- Carries the light of status lamps on an inner circuit board out to one face of a gripper, where an operator can see it.
- Datum: floor of the counterbore in the housing wall, outward positive.
- Counterbore: 5 mm across, 1.5 mm deep. Behind it a 4 mm hole runs 6 mm inward to the cavity.
- A flat bracket may be bolted over this face, at +2.0 mm. Nothing may touch it.
- Nothing may project into the cavity, where the board is slid past.
- No load beyond cleaning; indoors, IP40.
- Quantity: 3,000 a year.

The piece is round and must be clear, so it is turned from polycarbonate rod and polished. At this size and number a moulding tool is not needed.

A 4.9 mm head sits in the counterbore and a 3.9 mm stem fills the hole behind it. The 0.1 mm play takes the adhesive, which also closes the wall. The head's shoulder sets the depth, so the window cannot be pushed inward.

The stem is 5.7 mm long and ends 0.3 mm short of the cavity, out of the board's way. Its inner edge has a 0.3 mm chamfer as a lead-in. The outer face is a shallow dome 0.3 mm high. Its crown stands at 1.8 mm and stays 0.2 mm under a bracket on that face.

CAD program (CadQuery, mm):

```python
"""Light window."""

import cadquery as cq

EDGE = 0.3  # broken edges and lead-ins
BODY_X = 53.5
RECESS_DEEP = 0.5
CAVITY_X = 37.5
WINDOW_D = 5
WINDOW_STEM = 4
WINDOW_SEAT = 1.5
WINDOW_DOME, WINDOW_PLAY = 0.3, 0.1  # the crown stays under a bracket that is bolted to this face
WINDOW_X = BODY_X / 2 - RECESS_DEEP - WINDOW_SEAT
WINDOW_STEM_L = WINDOW_X - CAVITY_X / 2 - EDGE

head, stem, rim = (WINDOW_D - WINDOW_PLAY) / 2, (WINDOW_STEM - WINDOW_PLAY) / 2, WINDOW_SEAT
crown = rim + WINDOW_DOME
dome_r = (head ** 2 + WINDOW_DOME ** 2) / (2 * WINDOW_DOME)
dome_mid = (head / 2, crown - dome_r + (dome_r ** 2 - (head / 2) ** 2) ** 0.5)

result = (
    cq.Workplane("XZ")
    .moveTo(0, crown)
    .lineTo(0, -WINDOW_STEM_L)
    .lineTo(stem - EDGE, -WINDOW_STEM_L)
    .lineTo(stem, EDGE - WINDOW_STEM_L)
    .lineTo(stem, 0)
    .lineTo(head, 0)
    .lineTo(head, rim)
    .threePointArc(dome_mid, (0, crown))
    .close()
    .revolve(360, (0, 0, 0), (0, 1, 0))
)
```
